People standing on a landing 1,200 mm above the floor need a guard across its open end, which is 705 mm wide. The guard's top must be 1,100 mm above the landing's 4.76 mm plate, its feet stand over two 6 mm vent holes 610 mm apart and 30 mm in from the edge, and a straight knee rail of 38.1 mm tube, made for 610 mm between tube axes, joins it 595 mm up. The end post of the landing's side railing, also of 38.1 mm tube, stands beside one foot, 40.3 mm from axis to axis, which leaves 2.2 mm between the two. Someone leaning on it may push outward with 300 N, at worst right above one foot; hands slide along it, and 20 are made a year.

A single hoop gives both posts and the handrail without a joint where hands run. It is bent from 38.1 mm S235 tube with a 2.5 mm wall, then painted.

The legs are 610 mm apart between axes, to suit the vent holes and the knee rail. The top tube's axis is 1,081 mm above the plate, which puts its upper side at the 1,100 mm asked for. Both corners are bent to a radius of 80 mm at the axis, about twice the diameter, so there is no sharp corner to catch a sleeve.

The worst push puts its whole moment on one foot: 300 x 1,081/2,337 mm³ = 139 N/mm², under the 235 at which the steel yields.

The feet are cut square and welded to the plate, one of them all round. The other stands 2.2 mm from the side railing's post. That post is welded all round before this guard is set beside it, as a push on the side railing strains its weld most on the side that faces this foot. No torch reaches into the slit after that, so the quarter of this foot that faces the post is left unwelded. Its lower outer edge is filed off there, 2 mm at 45 degrees, to clear the post's 3.5 mm bead, and the slit is closed with paintable sealant. That quarter lies where an outward push on this guard strains the foot's weld least: a weld as thick as the tube's wall keeps 91% of its section, and carries 139/0.91 = 153 N/mm², still under 235. The tube's open ends then sit over the vent holes, which let out hot air during welding and any water later.

CAD program (OpenSCAD, mm):

```openscad
// End rail.

$fn = 192;

DECK = 1200;
GOING = 250;
STAIR_X = 1125;
STAIR_Y = -2690;
DECK_Y = -1385;
STAIR_TOP_X = STAIR_X - 4 * GOING;
DECK_X = STAIR_TOP_X - (DECK_Y - STAIR_Y);  // the platform's top deck, which the landing adjoins, is square
RAIL = 38.1;
RAIL_WALL = 2.5;
RAIL_BEND = 80;
RAIL_HEIGHT = 1100;
RAIL_Z = DECK + RAIL_HEIGHT - RAIL / 2;
eps = 0.01;

RAIL_CORNER = [DECK_X + 30, RAIL_Z];
RAIL_POSTS = [(RAIL_CORNER[0] + STAIR_TOP_X - 55) / 2, STAIR_TOP_X - 55];
END_RAIL = [DECK_Y - 30 - RAIL_POSTS[1] + RAIL_POSTS[0], DECK_Y - 30];

// Round bar, bent to a hoop in the plane of x and z; its feet reach below z = 0 by extra.
module hoop(span, d, extra = 0) {
    width = span[1] - span[0];
    height = RAIL_Z - DECK;

    // legs
    for (x = [0, width])
        translate([x, 0, -extra])
            cylinder(d = d, h = height - RAIL_BEND + extra + eps);

    // bends
    for (bend = [[RAIL_BEND, 90], [width - RAIL_BEND, 0]])
        translate([bend[0], 0, height - RAIL_BEND])
            rotate([90, 0, 0])
                rotate([0, 0, bend[1]])
                    rotate_extrude(angle = 90)
                        translate([RAIL_BEND, 0])
                            circle(d = d);

    // top
    translate([RAIL_BEND - eps, 0, height])
        rotate([0, 90, 0])
            cylinder(d = d, h = width - 2 * RAIL_BEND + 2 * eps);
}

difference() {
    hoop(END_RAIL, RAIL);
    hoop(END_RAIL, RAIL - 2 * RAIL_WALL, extra = 1);
}
```
